A switch cabinet of about 80 kg hangs in front of a transformer tank on two arms, and this is the one on the right, needed 300 times a year. Taking the tank's front face, the station's middle and the underside of the cabinet's floor as datums, the cabinet reaches from 101 to 326 mm out and 370 mm to the side, and its floor is held by two M8 bolts at 316 mm to the side, 146 and 276 mm out, in slots that allow 2.5 mm each way. The arm is held by the tank and by a post below it, which begins 40 mm under the floor and has a leg reaching 32 mm out at 334 to 338 mm to the side; a cable gland needs the space inward of 250 mm. Count on half the cabinet's weight at 213 mm out, tripled to 1.2 kN by jolts as the station is dragged outdoors.

This is a short cantilever with a flat top for the cabinet's floor, so a length of 40 x 40 x 4 mm S235 angle does the job. One leg lies level under the floor and the other hangs down in line with the post's leg, so the two can be welded together.

The weakest place is where the post ends, 32 mm out. The moment there is 1200 x (213 - 32) = 217 N·m, and the angle's section modulus is about 1.6 cm³, which gives about 135 MPa.

The arm is 312 mm long, so it supports nearly the whole depth of the cabinet and stops 14 mm short of its front. Its end is sawn at 30 degrees, which takes the lower corner back by 23 mm.

Two 9 mm holes take the M8 bolts. They lie 22 mm from the heel, which leaves room for a socket on the nuts beside the hanging leg. Sawing and drilling need no special tools, and the arm is painted with the tank.

The part in CadQuery (millimetres):

```python
"""Right arm. Carries the cabinet. Origin: the heel, at the tank's wall."""

from math import radians, tan
import cadquery as cq

TANK_Y = 194
ARM = 40
ANGLE_T = 4
ARM_X, ARM_L, ARM_MITRE = 338, 312, 30
CAB_BOLTS = [(s * 316, y) for s in (1, -1) for y in (-470, -340)]
CLEAR = {4: 4.5, 5: 5.5, 6: 6.6, 8: 9, 10: 11, 12: 13.5, 20: 21}


def angle_section(leg, wall):
    """Equal angle with its heel at the origin, one leg along +y and the other along +x."""
    return [(0, 0), (leg, 0), (leg, wall), (wall, wall), (wall, leg), (0, leg)]


arm = (
    cq.Workplane(cq.Plane(origin=(0, 0, 0), xDir=(-1, 0, 0), normal=(0, -1, 0)))
    .polyline(angle_section(ARM, ANGLE_T))
    .close()
    .extrude(ARM_L)
)

mitre = (
    cq.Workplane("YZ")
    .polyline([(-ARM_L, 0), (-ARM_L, -ARM), (-ARM_L + ARM * tan(radians(ARM_MITRE)), -ARM)])
    .close()
    .extrude(-ARM)
)

holes = (
    cq.Workplane("XY")
    .pushPoints([(x - ARM_X, y + TANK_Y) for x, y in CAB_BOLTS if x > 0])
    .circle(CLEAR[8] / 2)
    .extrude(-ANGLE_T)
)

result = arm.cut(mitre).cut(holes)
```
